Worm and wheel of an artificial hand run in grease that must not reach the soft skin around them. Datum: the worm's axis at the front face of its bearing block. The worm is 14 mm across and ends 14 mm ahead. The wheel, 24 mm across and 8.6 wide with a 19 mm hub, turns on a cross axis 9 mm ahead and 17 above, centred over the worm. Two side plates stand 16 mm apart, the worm midway; the thumb-side plate has a 5 mm hole on the worm's level, 2 mm ahead. Along the other plate a 3 mm thick finger swings about the wheel's axis, its faces 0.5 and 3.5 mm from that plate. A cross bar between the fingers circles the wheel's axis and leaves 13.3 mm of radius free. The block is 24 mm high, with the worm at mid-height; its front corners are cut back by 4 mm, the upper one only beyond 3.5 mm from the finger's plate. Twenty a year.

Only 1.3 mm lies between the wheel's teeth and the circling bar, and that has to hold clearance, wall and play. The hood therefore has walls of 0.7 mm and stands 0.3 mm off worm and wheel, which gives a drum of 13 mm radius. Only at the block's cut upper corner does the drum's wall thin to 0.4 mm, and there the block backs it. It carries no load, so printed resin will do; it is printed with its hollow up.

A channel with a round end wraps the worm, and a drum wraps the wheel. The channel is open toward the finger's side, where the side plate closes it, so the hood slides on from the thumb side over parts already in place. The drum can have no wall of its own on that side, as it has to pass over the wheel. Left open, it would let grease out through a ring 2.8 mm wide round the wheel's hub, into the slot in which the finger swings. A 0.2 mm steel sheet therefore closes that side: cut to the drum's outline but clear of the channel's walls, with a 19.6 mm hole and, at its foot, a tab 14.2 mm wide that fills the channel from the block to its front wall. The tab is bent toward the plate 11 mm below the wheel's axis and ends 0.2 mm from the plate, to roof the channel, which is open below the finger. The sheet is put in before the wheel, and glued to the drum as the hood goes on. To make room, the drum begins 4 mm from the plate, and the wheel's designer is asked to cut the teeth back by 0.5 mm on that side, to 4.2 mm from the plate, with the wheel left where it is. The sheet lies 0.3 mm from the finger, 0.1 mm more than the hood's play between the plates. The sheet is a piece of its own, and the model below is the hood alone, with room for it. On the thumb side a 19.6 mm hole lets the wheel's hub through.

A 4.8 mm peg, 2 mm long, enters the hole in the thumb-side plate and locates the hood, which the two plates then hold without screws.

The part in CadQuery (millimetres):

```python
"""Worm hood, over worm and wheel. The finger's side plate closes the worm's channel; a steel sheet, a piece of its own, is glued on to close the drum on that side. A peg in the thumb-side plate locates it.
The brief's datum lies at (78, 0, 8). X points ahead, Y up, and Z from the inner face of the finger's plate toward the thumb side."""

import cadquery as cq

RUN = 0.04
RING_FRONT = 8
RING_BORE = 30
RING_LIP = 4
WRIST_LUGS = [(90, 17.3, 16), (190, 18.2, 2), (310, 16.4, 38)]
WRIST_PLAY = 0.1
HUB_REAR = RING_FRONT - RING_LIP - WRIST_PLAY - 3.5
HUB_STEPS = [(2 * max(tip for _, tip, _ in WRIST_LUGS), 3.5), (RING_BORE - 0.12, RING_LIP + 2 * WRIST_PLAY), (48, 2), (45, 2.9)]
MODULE = 0.5
SLOW_TEETH = (17, 67)
BOX_PLATE_T, BOX_GAP = 4, 15
REAR_PLATE_X = HUB_REAR + sum(length for _, length in HUB_STEPS)
BOX_REAR = REAR_PLATE_X + BOX_PLATE_T
BOX_FRONT = BOX_REAR + BOX_GAP
GUARD_PLAY = 0.2
WHEEL_BEARING = (8, 12, 3.5)
SHIFT_TRAVEL = 1.8
GEAR_GAP = 0.5
DISC_GAP = 0.3
DOG_GAP = 0.2
FAST_W = 3
SLOW_W = 3.5
DISC_T = 2.5
DOG_L = 1.8
DISC_X = BOX_REAR + GEAR_GAP + FAST_W + DISC_GAP
SLOW_X, SLOW_BEARING_X = DISC_X + DISC_T + DOG_L + DOG_GAP, BOX_FRONT + 1.5
SNAP_WIRE = 0.8
FLOAT_SPRING_L = SLOW_BEARING_X - SLOW_X - SLOW_W
SLOW_WHEEL_STEPS = [(MODULE * (SLOW_TEETH[1] + 2), SLOW_W), (WHEEL_BEARING[0] - RUN, FLOAT_SPRING_L + WHEEL_BEARING[2]), (WHEEL_BEARING[0] - SNAP_WIRE, SNAP_WIRE), (WHEEL_BEARING[0] - RUN, 0.8)]
COUPLING_X = SLOW_X + sum(length for _, length in SLOW_WHEEL_STEPS) + DOG_GAP
COUPLING_STEPS = [(12.4, 1), (9, 7.1)]
COUPLING_L = sum(length for _, length in COUPLING_STEPS)
BLOCK_W = 16
BLOCK_H = 24
CHEEK_T = 3
BLOCK_X, BLOCK_L, BLOCK_CORNER = 58, 20, 4
FINGER_PIVOT = (87, 17)
WORM_MODULE = 1
WORM_PITCH_D = 12
WHEEL_TEETH = 22
NEEDLE = (8, 12, 10)
WORM_STEPS = [(7, 4.4), (8, 4.8), (6.8, 1.6), (NEEDLE[0], 23.7), (7.7, 0.8), (9.3, 2), (WORM_PITCH_D + 2 * WORM_MODULE, 10.4)]
WORM_X = COUPLING_X + COUPLING_L + SHIFT_TRAVEL - WORM_STEPS[0][1]
WORM_L = sum(length for _, length in WORM_STEPS)
WHEEL_W = 8.6
WHEEL_HUB_D = 19
WHEEL_PITCH_R = WORM_MODULE * WHEEL_TEETH / 2
WHEEL_R, HOOD_T, HOOD_GAP, HOOD_PEG = WHEEL_PITCH_R + WORM_MODULE, 0.7, 0.3, (80, 0, 5)
DIGIT_T = 3
STOP_H = DIGIT_T + 0.5
# The drum begins behind the closing sheet, which clears the finger by SHEET_GAP
SHEET_T, SHEET_GAP = 0.2, 0.3
DRUM_Z = STOP_H + SHEET_GAP + SHEET_T


def worm_block_outline():
    """The bearing block in side view, with its front corners cut back."""
    front, top = BLOCK_X + BLOCK_L, BLOCK_H / 2
    return cq.Workplane("XY").polyline([
        (BLOCK_X, -top),
        (front - BLOCK_CORNER, -top),
        (front, -top + BLOCK_CORNER),
        (front, top - BLOCK_CORNER),
        (front - BLOCK_CORNER, top),
        (BLOCK_X, top),
    ]).close()


inside, rear = WORM_STEPS[-1][0] / 2 + HOOD_GAP, BLOCK_X + BLOCK_L
front, high, drum, bevel = WORM_X + WORM_L + HOOD_GAP, inside + HOOD_T, WHEEL_R + HOOD_GAP + HOOD_T, 2.2

hood = (
    cq.Workplane("XY", origin=(rear, 0, GUARD_PLAY))
    .box(front + HOOD_T - rear, 2 * high, BLOCK_W - GUARD_PLAY, centered=(False, True, False))
    .edges("|X and <Y and >Z")
    .fillet(inside)
)
hood = hood.union(
    cq.Workplane("XY", origin=(*FINGER_PIVOT, DRUM_Z))
    .circle(drum)
    .extrude(BLOCK_W - DRUM_Z)
    .faces(">Z")
    .edges()
    .chamfer(bevel)
)
hood = hood.cut(worm_block_outline().extrude(BLOCK_W))

wheel_axis = cq.Workplane("XY", origin=(*FINGER_PIVOT, 0))
hood = hood.cut(wheel_axis.circle(WHEEL_R + HOOD_GAP).extrude((BLOCK_W + WHEEL_W) / 2 + 0.5))
hood = hood.cut(wheel_axis.circle(WHEEL_HUB_D / 2 + HOOD_GAP).extrude(BLOCK_W + 1))

hood = hood.cut(
    cq.Workplane("YZ", origin=(rear, 0, 0))
    .slot2D(BLOCK_W + 2 * inside, 2 * inside, 90)
    .extrude(front - rear)
)
hood = hood.union(
    cq.Workplane("XY", origin=(*HOOD_PEG[:2], BLOCK_W))
    .circle(HOOD_PEG[2] / 2 - GUARD_PLAY / 2)
    .extrude(CHEEK_T - 1)
)

result = hood
```
